The lower half of a toy drone's removable battery is also part of the craft's belly, where fingers pull it out to the rear with up to 8 N; y runs toward the tail from the craft's middle, z up from the ground. It holds a pouch cell of 20 x 36 x 8 centred at y 23.5, and two boards side by side, x ±8.6, y −10.2 to 19.5, undersides at z 15.7, with 1.0 solder tails below a USB socket at (4.0, −6.9) and a blade socket at (−5.0, −8.2), and 1.2 locating holes at (±6.8, 4.2). A lid with 1.6 screw holes at (±11.0, −2.7) and (±8.3, 45.6) closes on it at z 18.3; the belly ahead, 24.8 wide at its z 5.2 underside and 27.0 at z 20.8, its lower edges rounded by 2.2, ends at y −6.5 with a notch above z 13.1, 20 wide at its floor and opening upward by 3.5° a side, and 200,000 a year must survive 1 m falls.

An open tub in ABS draws straight off its core, so moulding needs no slide. Walls are 1.0, and the outside continues the belly's section.

The boards reach past the belly's edge, so the front grows a tongue 19.6 wide at its top, 0.2 clear of the notch's floor and 0.3 to 0.5 clear of its sides. Its own floor is at z 14.3 inside, which leaves 0.4 under the solder tails.

The cell is taped to the floor. Stops leave it 0.6 at each end, and the sides stay free, so nothing hard presses on the pouch. Two pegs locate the boards, and short ribs carry them near their front ends.

Four bosses with 1.1 pilots take the lid's screws. Three shallow grooves across the underside give fingers a hold; the floor is thickened inside behind them. Two small pads stand 0.7 below the belly.

The model, in CadQuery:

```python
"""Battery tub. The cell is taped to its floor, free of the walls; the tongue's floor lies clear below the sockets' solder tails."""

from math import radians, tan
import cadquery as cq

WALL = 1.0
GAP = 0.2  # seams and slides
DRAFT = 1.0
RIB_DRAFT = 0.6
SIDES = (1, -1)
PILOT_D = 1.1
PILOT_DEPTH = 4.6
BOSS_D = 3.2
DECK_Z = 20.8
SKIRT_Z = 23.4
CHIN = [(-20, 5.2), (-32, 15.3), (-40.8, DECK_Z)]  # side view of the belly cover's front
BELLY_Z, BELLY_X, BELLY_FOOT_X, BELLY_R = CHIN[0][1], 13.6, 12.4, 2.2
PACK_Y = (-6.3, 50.3)
PACK_SPLIT = 18.3
PACK_TOP = SKIRT_Z - GAP
PACK_LEAN = 3.8
PACK_CORNER = (5.5, 5.1)
RAIL_X, TONGUE_Y, TONGUE_Z = 9.8, -10.3, 13.3
PACK_SCREWS = [(s * x, y) for x, y in ((11.0, -2.7), (8.3, 45.6)) for s in SIDES]
GRIP_YS, PAD_FEET = (-3.4, -0.6, 2.2), (7, 38)
CELL = (20, 36, 8)
CELL_Y = 23.5
CELL_PLAY = 0.6
PACK_BOARD_X = 8.6
PACK_BOARD_Z = 15.7
PACK_PEG_HOLE = 1.2
CLAMP_Y = -4.65
BLADE_CLAMP_X = -6.2
PACK_PEGS = [(s * 6.8, 4.2) for s in SIDES]
USB_AT = (4.0, -6.9)


def span(middle, size):
    return middle - size / 2, middle + size / 2


def block(x, y, z, draft=0.0, r=0.0):
    """A block between two x and two y at the first z, drafted inward toward the second z, with corners of radius r."""
    lean = abs(z[1] - z[0]) * tan(radians(draft))
    sections = []
    for level, less in zip(z, (0, lean)):
        section = cq.Sketch().rect(abs(x[1] - x[0]) - 2 * less, abs(y[1] - y[0]) - 2 * less)
        if r:
            section = section.vertices().fillet(r - less)
        sections.append(section.moved(cq.Location(cq.Vector(sum(x) / 2, sum(y) / 2, level))))
    return cq.Workplane("XY").placeSketch(*sections).loft(ruled=True)


def post(at, z, d, draft=DRAFT):
    """A round post or core pin of diameter d at the first z, drafted inward toward the second."""
    high = abs(z[1] - z[0])
    cone = cq.Solid.makeCone(
        d / 2, d / 2 - high * tan(radians(draft)), high, cq.Vector(*at, z[0]), cq.Vector(0, 0, z[1] - z[0])
    )
    return cq.Workplane(obj=cone)


def across(profile, x):
    """The side view [(y, z), ...] extruded between two x."""
    return cq.Workplane("YZ", origin=(x[0], 0, 0)).polyline(profile).close().extrude(x[1] - x[0])


def pilot(at, z, depth=PILOT_DEPTH):
    """The hole that a tapping screw enters at height z, going down, with its lead-in."""
    r = PILOT_D / 2
    return (
        cq.Workplane("XZ", origin=(*at, 0))
        .polyline([(0, z + 1), (r + 0.2, z + 1), (r + 0.2, z), (r, z - 0.3), (r, z - depth), (0, z - depth)])
        .close()
        .revolve(360, (0, 0, 0), (0, 1, 0))
    )


def pack_plan(z, inset=0.0):
    down = (PACK_TOP - z) / (PACK_TOP - BELLY_Z)
    x = BELLY_FOOT_X + (BELLY_X - 0.1 - BELLY_FOOT_X) * (z - BELLY_Z) / (DECK_Z - BELLY_Z) - inset
    front, rear = PACK_Y[0] + 0.3 * down + inset, PACK_Y[1] - PACK_LEAN * down - 1.02 * inset
    dx, dy = [size - 0.59 * inset for size in PACK_CORNER]
    points = [(x, front), (x, rear - dy), (x - dx, rear), (dx - x, rear), (-x, rear - dy), (-x, front)]
    return cq.Wire.makePolygon([cq.Vector(u, v, z) for u, v in points], close=True)


def tub_body(inset=0.0):
    top = PACK_SPLIT + inset
    body = cq.Solid.makeLoft([pack_plan(BELLY_Z + inset, inset), pack_plan(top, inset)], True)
    return (
        cq.Workplane(obj=body)
        .faces("<Z")
        .edges("not <Y")
        .fillet(BELLY_R - inset)
        .union(block(span(0, 2 * (RAIL_X - inset)), (TONGUE_Y + inset, PACK_Y[0] + 3), (top, TONGUE_Z + inset), DRAFT))
    )


def board_notch():
    """The boards' front edges lie on the tub's front wall, and the lid's wall closes on them."""
    return block(span(0, 2 * (PACK_BOARD_X + 0.1)), (TONGUE_Y - 0.3, TONGUE_Y + WALL + 0.3), (PACK_BOARD_Z, PACK_SPLIT + 1), -DRAFT)


inside = cq.Workplane("XY")
for x, y in PACK_SCREWS:
    out = (0 if x > 0 else 180) if y < 0 else (48 if x > 0 else 132)
    boss = block((-BOSS_D / 2, 6), span(0, BOSS_D), (PACK_SPLIT, 4), -RIB_DRAFT, BOSS_D / 2 - 0.1)
    inside = inside.union(boss.rotate((0, 0, 0), (0, 0, 1), out).translate((x, y, 0)))
front, rear = span(CELL_Y, CELL[1] + 2 * CELL_PLAY)
# cell's flat stops, and seats for the boards
inside = inside.union(block((5.4, 15), (front - 1.3, front), (PACK_BOARD_Z, 4), -RIB_DRAFT).mirror("YZ", union=True))
inside = inside.union(
    across([(rear - 0.05, 4), (rear + 0.05, 11), (rear + 0.5, 12), (rear + 1, 12), (rear + 1.1, 4)], (-9, 9))
    .intersect(block((-4.5, 4.5), (rear - 1, rear + 2), (12, 4), -RIB_DRAFT))
)
for x in (USB_AT[0], BLADE_CLAMP_X):
    inside = inside.union(block(span(x, 2.6), (CLAMP_Y - 0.9, CLAMP_Y + 0.45), (PACK_BOARD_Z, 4), -RIB_DRAFT))
inside = inside.intersect(tub_body(WALL / 2))

tub = tub_body().cut(tub_body(WALL)).union(inside)
for at in PACK_SCREWS:
    tub = tub.cut(pilot(at, PACK_SPLIT))
for at in PACK_PEGS:
    tub = tub.union(post(at, (PACK_BOARD_Z - 0.1, PACK_BOARD_Z + 1.2), PACK_PEG_HOLE - 0.1, 3))
tub = tub.cut(board_notch())
# finger grooves, backed inside from the front wall to the cell's stops, and two pads
tub = tub.union(block((-8, 8), (GRIP_YS[0] - 2, GRIP_YS[-1] + 1.6), (BELLY_Z + 0.5, BELLY_Z + WALL + 0.4)).cut(inside))
for y in GRIP_YS:
    tub = tub.cut(block((-7, 7), span(y, 1.6), (BELLY_Z - 0.1, BELLY_Z + 0.4), 25))
tub = tub.union(post(PAD_FEET, (BELLY_Z + 0.1, BELLY_Z - 0.7), 2.4, 20).mirror("YZ", union=True))

result = tub
```
